Please design the outer shell of the incubator's door, 700 mm square and 56 mm deep. Positions are x, y from the middle of its front face.

- Window: 400 mm square view; a 450 mm pane is bonded round it.
- Hinges, right side: M5 at y ±300 and ±330, 36 mm deep, into plates spot welded inside.
- Handle: M5 at (−257, ±339), entered from behind, heads 9.5 mm. A 200 N tug puts 100 N on each.
- Control pod: 3.9 mm screws at x 0 and ±100, y 268.5; 12 mm cable bush at (30, 321.5).
- Lock blank: 21.7 mm spigot at (−333, 0).
- Back: 34 x 12 mm grommet and cap at (328, ±335); liner on 3.9 mm tapping screws at (±150, ±296). Welded rails of 1.2 mm sheet close the back along both sides.
- Insulation, 570 mm square, goes in from behind.

Lab air, ethanol wipes, 600 a year.

At 600 a year a press tool for a 700 mm shell would not pay, so this is 1.21 mm DC01 steel, laser-cut, folded and powder coated. Every bend has the same 1.21 mm inside radius.

Top and bottom turn in again at the back by 63 mm. That leaves a 574 mm opening for the 570 mm insulation, and puts the liner's screws 9 mm from the flange's edge.

The two sides have no such return. Weld tongs can then reach in to fix the hinge plates before the rails close the back. The side walls stop 1.4 mm short of the back plane, which is room for the 1.21 mm flanges of top and bottom, as they run out over the walls' ends at the corners, and a 0.2 mm seam. The rails lie inside the side walls.

The handle's screws sit in the narrow space behind the front, so each has a 10 mm hole in the return, through which its 9.5 mm head passes. The liner's holes are 3 mm, for the tapping screws to cut their own thread.

CAD program (CadQuery, mm):

```python
"""Door pan."""

import cadquery as cq

SHEET = 1.21
BEND, SEAM = 2 * SHEET, 0.2
PILOT, CLEAR = 3.0, 4.5  # for 3.9 tapping screws
WIDTH = 700
HALF = WIDTH / 2
DOOR_D, DOOR_GAP, RETURN = 56, 10, 63
OPENING = HALF - RETURN
CAP_X, CAP_V, CAP_HOLE = 328, 335, (34, 12)
HINGE_V = 315
HINGE_PITCH = 30
HINGE_REACH = 25
HINGE_Y = DOOR_D + DOOR_GAP / 2
HINGE_ROWS = [s * HINGE_V + d * HINGE_PITCH / 2 for s in (1, -1) for d in (1, -1)]
CLINCH_D = 6.4
BUSH_D = 12
LINER_ROW = 296
LINER_SCREWS = [(x, y) for x in (-150, 150) for y in (-LINER_ROW, LINER_ROW)]
LINER_SCREWS += [(x, y) for x in (-LINER_ROW, LINER_ROW) for y in (-155, 155)]
WINDOW = 400
WINDOW_R = 25
HANDLE_X = -257
HANDLE_SCREW = 11
HANDLE_SCREWS = [(HANDLE_X, s * (HALF - HANDLE_SCREW)) for s in (1, -1)]
LOCK_X = -333
LOCK_HOLE = 22
POD_H = 99
POD_WALL = 3
POD_V = HALF + POD_WALL - POD_H / 2
POD_SCREWS = [(x, POD_V - 35) for x in (-100, 0, 100)]
POD_HOLE = (30, POD_V + 18)  # for the cables


def level(z):
    """A horizontal workplane at height z."""
    return cq.Workplane("XY", origin=(0, 0, z))


def holes(places, d, z=0):
    """Cutters for holes along z through the sheet at height z."""
    return level(z).pushPoints(places).circle(d / 2).extrude(BEND, both=True)


# front, top and bottom walls with their return flanges
rim = (
    level(-DOOR_D)
    .rect(WIDTH - 2 * BEND, WIDTH)
    .extrude(DOOR_D)
    .edges("|X")
    .fillet(BEND)
    .cut(
        level(SHEET - DOOR_D)
        .rect(WIDTH, WIDTH - 2 * SHEET)
        .extrude(DOOR_D - 2 * SHEET)
        .edges("|X")
        .fillet(SHEET)
    )
    .cut(level(-DOOR_D).rect(WIDTH, 2 * OPENING).extrude(DOOR_D / 2))
)

# front and side walls, which stop short of the flanges
side_z = SHEET + SEAM - DOOR_D
side = (
    level(side_z)
    .rect(WIDTH, WIDTH - 2 * BEND)
    .extrude(-side_z)
    .edges("|Y and >Z")
    .fillet(BEND)
    .cut(
        level(side_z)
        .rect(WIDTH - 2 * SHEET, WIDTH)
        .extrude(-side_z - SHEET)
        .edges("|Y and >Z")
        .fillet(SHEET)
    )
)

# the walls and flanges run on to close the corners
walls = (
    level(BEND - DOOR_D)
    .pushPoints([(0, s * (WIDTH - SHEET) / 2) for s in (1, -1)])
    .rect(WIDTH, SHEET)
    .extrude(DOOR_D - 2 * BEND)
)
flanges = (
    level(-DOOR_D)
    .pushPoints([(0, s * (WIDTH - RETURN - BEND) / 2) for s in (1, -1)])
    .rect(WIDTH, RETURN - BEND)
    .extrude(SHEET)
)

window = level(-SHEET).rect(WINDOW, WINDOW).extrude(2 * SHEET).edges("|Z").fillet(WINDOW_R)
caps = (
    level(-DOOR_D)
    .pushPoints([(CAP_X, -CAP_V), (CAP_X, CAP_V)])
    .rect(*CAP_HOLE)
    .extrude(SHEET)
    .edges("|Z")
    .fillet(3)
)
hinges = (
    cq.Workplane("YZ")
    .pushPoints([(v, HINGE_REACH - HINGE_Y) for v in HINGE_ROWS])
    .circle(CLINCH_D / 2)
    .extrude(WIDTH)
)

pan = (
    rim.union(side)
    .union(walls)
    .union(flanges)
    .cut(window)
    .cut(holes([(LOCK_X, 0)], LOCK_HOLE))
    .cut(holes(POD_SCREWS, CLEAR))
    .cut(holes([POD_HOLE], BUSH_D))
    .cut(holes(HANDLE_SCREWS, 5.5))
    .cut(holes(HANDLE_SCREWS, 10, -DOOR_D))
    .cut(holes(LINER_SCREWS, PILOT, -DOOR_D))
    .cut(caps)
    .cut(hinges)
)

result = pan
```
